A carbon propeller on a survey drone is held to its motor by two M3 screws, and their heads must not bite into the laminate. The hub is 26 mm across and 5 mm thick, with the screws 12 mm apart either side of the centre. A 4 mm shaft end stands 1 mm proud of the hub's top face. The motor's threads start right under the hub and are 6 mm deep; the screws are 12 mm long under heads 5.5 mm across. The rotor lifts with 32 N and is driven with up to 0.75 N m, outdoors. Whatever goes on must stay balanced. 400 a year.

To spread two screw heads over laminate takes only a flat, stiff disc. I laser-cut it from 2 mm 6061 sheet, tumble off the burrs that would mark the carbon, and anodise it against weather.

The thickness does two jobs. It covers the 1 mm of shaft that stands above the hub, and with 12 mm screws it leaves 12 - 2 - 5 = 5 mm in the motor's 6 mm thread, so they hold without bottoming.

At 20 mm across, the disc stays inside the 26 mm hub and still reaches past the heads, which end 8.75 mm from the centre. The middle hole is 4.2 mm, so the shaft centres the disc closely. The screw holes are 3.4 mm and lie opposite each other, which keeps the disc in balance.

CAD program (CadQuery, mm):

```python
"""Propeller cap."""

import cadquery as cq

M3_CLEAR = 3.4
PROP_PILOT = 4
PROP_HOLES = ((-6, 0), (6, 0))  # 2 x M3 at 12 round a 4 mm pilot
CAP_D, CAP_T = 20, 2

result = (
    cq.Workplane("XY")
    .circle(CAP_D / 2)
    .circle((PROP_PILOT + 0.2) / 2)
    .pushPoints(PROP_HOLES)
    .circle(M3_CLEAR / 2)
    .extrude(CAP_T)
)
```
